A star tracker looks out through a baffle tube, and stray sunlight blinds it. Add a shade on top of that tube. Sunlight from 25 degrees or more off the axis must not fall straight into the baffle's top opening, 150 mm across. A view that widens by 5 degrees all round from that opening must stay free.

Datum is the tube's top end: a flat ring there, from 150 to 217 mm in diameter, is the only seat; the tube is 220 mm outside. A wall runs parallel to the axis, 218 mm away. A second tracker with the same shade stands 440 mm beside it. There is room for 900 mm of height. Launch brings 5 g along the axis and 1.5 g across. Two a year.

A cone that opens outward gives the free view and keeps low sunlight off. It is a round, thin shell, so I spin it from aluminium sheet over a mandrel; the taper lets it come off.

The mouth is 390 mm across. That leaves 23 mm to the wall and 50 mm to the neighbouring shade. At 700 mm height, a ray over the rim reaches the far edge of the opening only within atan((194 + 75)/700) = 21 degrees of the axis, so 25 degrees is covered. The free view needs a radius of 136 mm at the mouth, and has 194.

At the bottom an inward floor, from 220 down to 150 mm in diameter, lies on the ring and is bonded to it. The wall is 1.21 mm. The shade weighs about 2.2 kg, so 5 g puts 110 N on that bond and 1.5 g across adds 12 N m: together less than 1 N per mm of ring. It is black inside.

The model, in CadQuery:

```python
"""Tracker shade."""

import math
import cadquery as cq

BRACKET_BEND = 4  # inside radius in sheet to 3 mm
BAFFLE_R = 110
BAFFLE_T = 1.21
VANE_BORE = 150
SHADE_R = 195
SHADE_L = 700

slope = math.atan2(SHADE_L, SHADE_R - BAFFLE_R)
back = (BRACKET_BEND + BAFFLE_T) * math.tan(slope / 2)  # from the corner to the ends of the bend
bend_start = BAFFLE_R - back
bend_end = (BAFFLE_R + back * math.cos(slope), back * math.sin(slope))
across = (-BAFFLE_T * math.sin(slope), BAFFLE_T * math.cos(slope))  # through the sloping sheet

result = (
    cq.Workplane("XZ")
    .moveTo(VANE_BORE / 2, 0)
    .lineTo(bend_start, 0)
    .tangentArcPoint(bend_end, relative=False)
    .lineTo(SHADE_R, SHADE_L)
    .line(*across)
    .lineTo(bend_end[0] + across[0], bend_end[1] + across[1])
    .tangentArcPoint((bend_start, BAFFLE_T), relative=False)
    .lineTo(VANE_BORE / 2, BAFFLE_T)
    .close()
    .revolve(360, (0, 0, 0), (0, 1, 0))
)
```
